A spring-loaded piston under a rolling diaphragm keeps an underwater vehicle's oil slightly above sea pressure. This part closes the oil side.

Datum: centre of the joint face; z points away from the piston.

- Body: 170 mm across, bore 128 mm, six M6 threads on a 156 mm circle.
- The diaphragm's rim lies on the body out to a diameter of 142 mm and stands 0.3 mm proud, to be squeezed.
- The piston is 116 mm across, with 1 mm of diaphragm on top. At the end of its stroke the diaphragm's face must stop flat at z = 6, with the joint still tight.
- Three M14 x 1.5 fittings, 19 mm across flats, threads 12 mm long: hose, filler and a level sensor that looks at the piston.
- Oil at 0.2 to 0.5 bar above the sea, 1 bar at most.
- 48 a year.

The stop sets the inside: a flat recess 120 mm across and 6 mm deep. The piston enters with 2 mm all round, half of it for the diaphragm, and lands flat, so the diaphragm is pressed evenly and not cut by the piston's or the recess's edge. The three ports open into the stop face, where sharp edges could cut it. So each port's mouth is rounded there after tapping, to a 1 mm radius that makes it 16 mm across. A 1 mm radius at the recess's mouth protects it as it rolls past. Outside the recess, the flat ring squeezes the diaphragm's rim, and no other seal is needed.

The cap is a disc of 6061-T6, 170 mm across and 22 mm thick, turned and then drilled. Over the recess 16 mm remains. The fittings' threads are 12 mm long, so they end 4 mm short of the stop face and can't touch the diaphragm. The hose port is central, the filler 40 mm and the sensor 42 mm from it, which leaves room for a spanner on each.

At 1 bar the cap is lifted with about 1.6 kN, under 0.3 kN for each of six M6 screws.

The part in CadQuery (millimetres):

```python
"""Compensator cap."""

import cadquery as cq

CAN_D = 170
OIL_SCREW_R = 78
PISTON_RECESS = (120, 6)
FILL_X = 40
LEVEL_PORT = (30, 30)  # x and y of the level sensor

recess, stop = PISTON_RECESS

cap = (
    cq.Workplane("XY")
    .circle(CAN_D / 2)
    .extrude(22)
    .faces(">Z")
    .edges()
    .fillet(3)
    .cut(cq.Workplane("XY").circle(recess / 2).extrude(stop))
    .faces("<Z")
    .edges(cq.selectors.RadiusNthSelector(0))
    .fillet(1)
)

oil_screws = cq.Workplane("XY").polarArray(OIL_SCREW_R, 30, 360, 6).circle(6.6 / 2).extrude(22)
ports = cq.Workplane("XY").pushPoints([(0, 0), (-FILL_X, 0), LEVEL_PORT]).circle(14 / 2).extrude(22)
cap = cap.cut(oil_screws).cut(ports)

# Round the ports' mouths in the stop face, so that they can't cut the diaphragm
cap = (
    cap.faces("|Z")
    .faces("<Z[1]")
    .edges("%CIRCLE")
    .filter(lambda e: e.radius() < recess / 4)
    .fillet(1)
)

result = cap
```
